Two wrist joints of a white robot arm end in an open barrel with a circuit board behind it. We need the closure. It shows through the kiosk's glass, gets steam and splashes, and comes off whenever a board is checked. 400 a year.

Measured from the barrel's end face, outward:
- The barrel is 81 mm outside and 75 mm inside.
- Three studs with M3 threads, 6 mm deep, hold the board. Their ends stand at 16.1 mm, on a 26 mm radius, at 75°, 180° and 285°.
- The board is 68 mm across and lies from 6.5 to 8.1 mm.
- Plugs on the board reach 25.4 mm, and the leads that cross over them reach 32 mm near the axis.
- Cups and fingers pass close by, so nothing may stick out to catch them.

The studs are already there, so the cap is screwed to them and the barrel needs no threads. That calls for three hollow posts inside the dome, which formed sheet can't give; at 400 a year I mould it in ABS, coloured through, so a scratch doesn't show.

The dome reaches 35.5 mm from the barrel's end with a 2.5 mm wall, which leaves 33 mm inside for leads that reach 32. Its outer edge is rounded to 14 mm. Each post ends in a 3 mm floor on its stud, and an M3 x 8 screw lies sunk in a 6 mm well, with 5 mm of thread in the stud.

Four thin ribs end in tabs that reach 2.5 mm into the barrel with 0.3 mm to spare, so the rim lines up with the 81 mm outside. Walls, posts and ribs have 1° of draft.

A bare rim wouldn't keep splashes off the board: since the posts stop on the studs, the screws can't pull a gap shut. So the rim ends 1.2 mm short of the barrel, and a closed-cell silicone ring 80 mm outside, 76 mm inside and 2 mm thick is glued to it with silicone adhesive. The screws squeeze the ring by 0.8 mm, and by 0.4 mm where the barrel's end lies 0.4 mm too low. It lies 0.5 mm in from the outside, so that it has room to bulge. The screws' heads are set in silicone grease, so that water in the wells goes no further.

CAD program (build123d, mm):

```python
"""Wrist cap."""

import math
from collections import namedtuple
from build123d import *

CLEARANCE = {3: 3.4, 4: 4.5, 5: 5.5, 6: 6.6, 8: 9, 10: 11}
FIT = 0.02  # play a side of a pilot or a glued seat
BOARD_LIFT = 8
UP = (Align.CENTER, Align.CENTER, Align.MIN)
DOWN = (Align.CENTER, Align.CENTER, Align.MAX)


def circle(radius, count, start=0):
    return [(radius * math.cos(math.radians(a := start + 360 * k / count)), radius * math.sin(math.radians(a))) for k in range(count)]


def outline(points, plane=Plane.XY):
    """A closed outline; a third number rounds that corner."""
    corners = [p[:2] for p in points]
    if sum(a[0] * b[1] - a[1] * b[0] for a, b in zip(corners, corners[1:] + corners[:1])) < 0:
        corners.reverse()
    with BuildSketch(plane) as sketch:
        Polygon(*corners, align=None)
        for x, y, radius in (p for p in points if len(p) > 2):
            fillet(sketch.vertices().sort_by_distance((x, y, 0))[0], radius)
    return sketch.sketch


def section(outer, inner=None):
    """Half section of a turned piece from its outer and inner lines of (radius, z), both rising."""
    return outline([*outer, *(inner or [(0, outer[0][1]), (0, outer[-1][1])])[::-1]], Plane.XZ)


def turned(outer, inner=None):
    with BuildPart() as part:
        revolve(section(outer, inner), Axis.Z)
    return part.part


def block(xs, ys, zs, mode=Mode.ADD):
    with Locations((sum(xs) / 2, sum(ys) / 2, sum(zs) / 2)):
        Box(abs(xs[1] - xs[0]), abs(ys[1] - ys[0]), abs(zs[1] - zs[0]), mode=mode)


Reducer = namedtuple("Reducer", "size od ft pcd n screw body depth outz length bore shaft outd opcd on om ind ipcd rated peak grams")
Motor = namedtuple("Motor", "od stack length gap_d bore rim torque rpm grams")
Brake = namedtuple("Brake", "od pcd torque grams")


class Size:
    """One size of joint. z runs toward the output, from the seat of the reducer's flange; the cable comes from +x."""

    def __init__(self, gear, motor, brake):
        self.gear, self.motor, self.brake, self.name = gear, motor, brake, str(gear.size)
        self.room, self.barrel, self.can = gear.od + 1, gear.od + 7, gear.body + 4
        self.neck = self.barrel - 3
        self.spigot = self.neck - 8
        self.play = FIT if self.spigot <= BORED else 3 * FIT  # a side, of the flange in the next neck
        self.front, self.mouth, self.top = gear.outz - 5, gear.outz - 3, gear.outz + 8  # housing's end, next neck's end, flange's face
        self.radial = gear.outz + 3  # height of the neck screws
        self.input = gear.outz + 1 - gear.length  # end of the reducer's input shaft
        self.stack = self.input - 4 - motor.stack
        self.hub_screw = 20 if motor.stack <= 10 else 25
        self.hub = self.input + 4 - self.hub_screw  # rear of the rotor's seat
        self.wall = self.hub - 5  # inner face of the can's rear wall
        self.bearing = self.wall - BEARING_W + WAVE_H  # rear face of the rotor's bearing
        self.back = self.wall - CAN_WALL
        self.carried = brake.od > 50  # the brake covers the place of the standoffs, so the board stands on a plate behind it
        self.board = self.back - (BRAKE_H + BOARD_LIFT if self.carried else STANDOFF)
        self.shaft_end = self.board + CODE_GAP + TUBE_BEARING_W + LIP
        self.cross = self.front - 4 - self.neck / 2  # where the axis of the joint before crosses
        self.floor = self.barrel / 2 + gear.om + 0.5  # from the axis to the floor of the neck's socket
        self.rear = self.cross - self.neck / 2 - 5
        self.end = min(self.board - 29, self.rear - 14)  # outside of the cap or cover
        self.lead, self.lead_hole = (circle(motor.od / 2 - inset, 1, 35)[0] for inset in (3.2, 7))  # the motor's leads, and the hole that their plug passes


CAN_WALL = 6
STANDOFF = 20
CAP_STUD = 8
BORED = 100  # a wider socket is milled, not bored
COVER_WALL = 2.5
BEARING_W = 5
WAVE_H = 1
TUBE_BEARING_W = 3.5
BRAKE_H = 14
LIP = 1
CODE_GAP = 1.3
DRIVER_T = 1.6
DRIVER_POSTS = [circle(26, 1, angle)[0] for angle in (75, 180, 285)]
LARGE = Size(Reducer(25, 115, 9, 102, 12, 4, 90, 27.5, 21, 55.5, 29, 35, 76, 57, 12, 4, 42, 35.5, 87, 157, (1470, 430, 190)), Motor(85, 13, 24, 63, 51, 2.2, 1.4, 2500, (310, 115)), Brake(56, 50, 1.3, (195, 20)))
SMALL = Size(Reducer(14, 74, 7, 64, 8, 3, 54, 26, 19, 52.5, 14, 18, 45, 34, 8, 3, 27, 20.5, 10, 36, (483, 142, 74)), Motor(50, 8, 16, 35, 26, 1.6, 0.25, 3000, (84, 33)), Brake(39, 33, 0.3, (80, 9)))
DRAFT = 1
RIB_T = 1.2
RIM_GAP = 1.2  # from the barrel's end to the rim, for a sponge ring 80 x 76 that is 2 thick when free
POST_FLOOR = 3
CAP_RECESS = 6
LEAN = math.tan(math.radians(DRAFT))


def screw_post(head, length):
    """A post from z = 0 up, and the recess for the screw's head that comes down in it."""
    recess = [(head / 2, POST_FLOOR), (head / 2 + LEAN * length, POST_FLOOR + length)]
    return turned([(head / 2 + 1.2, 0), (head / 2 + 1.2 + LEAN * length, length)]), turned(recess)


def pilot_rib(wall, height):
    """A rib inside a shell's rim, with its foot level with the rim; its tab goes into the casting, whose inner face lies this far in from x = 0."""
    with BuildPart() as part:
        with BuildSketch(Plane.XY.offset(RIM_GAP)), Locations((-(wall + 4) / 2, 0)):
            Rectangle(wall + 2, RIB_T)
        extrude(amount=height, taper=-DRAFT)
        block((-wall - 3, -wall - 0.3), (-RIB_T / 2, RIB_T / 2), (-2.5, RIM_GAP))
    return part.part


def cap_skin(s, inset=0):
    r, height = s.barrel / 2 - inset, s.rear - s.end - inset
    return turned([(r, 0), (r - LEAN * height, height, (8 if s is LARGE else 14) - inset)])


def cap_posts(s):
    return [Pos(x, y, s.rear - s.board + DRIVER_T + CAP_STUD) for x, y in DRIVER_POSTS]


s = SMALL

post, recess = screw_post(CAP_RECESS, 40)
skin, room, rib = cap_skin(s), cap_skin(s, COVER_WALL), pilot_rib((s.barrel - s.room) / 2 - 1, 40)
with BuildPart() as part:
    add(skin)
    add(room, mode=Mode.SUBTRACT)
    Cylinder(s.barrel / 2 + 1, RIM_GAP, align=UP, mode=Mode.SUBTRACT)  # the barrel's end is z = 0, and the ring fills the gap
    with Locations(*cap_posts(s)):  # three posts stand on the studs that hold the board
        add(post)
    with PolarLocations(s.barrel / 2 - 1, 4, 45):
        add(rib)
    add(skin + Cylinder(s.barrel / 2, 25, align=DOWN, mode=Mode.PRIVATE), mode=Mode.INTERSECT)
    with Locations(*cap_posts(s)):
        add(recess, mode=Mode.SUBTRACT)
        Cylinder(CLEARANCE[3] / 2, POST_FLOOR, align=UP, mode=Mode.SUBTRACT)

result = part.part
```
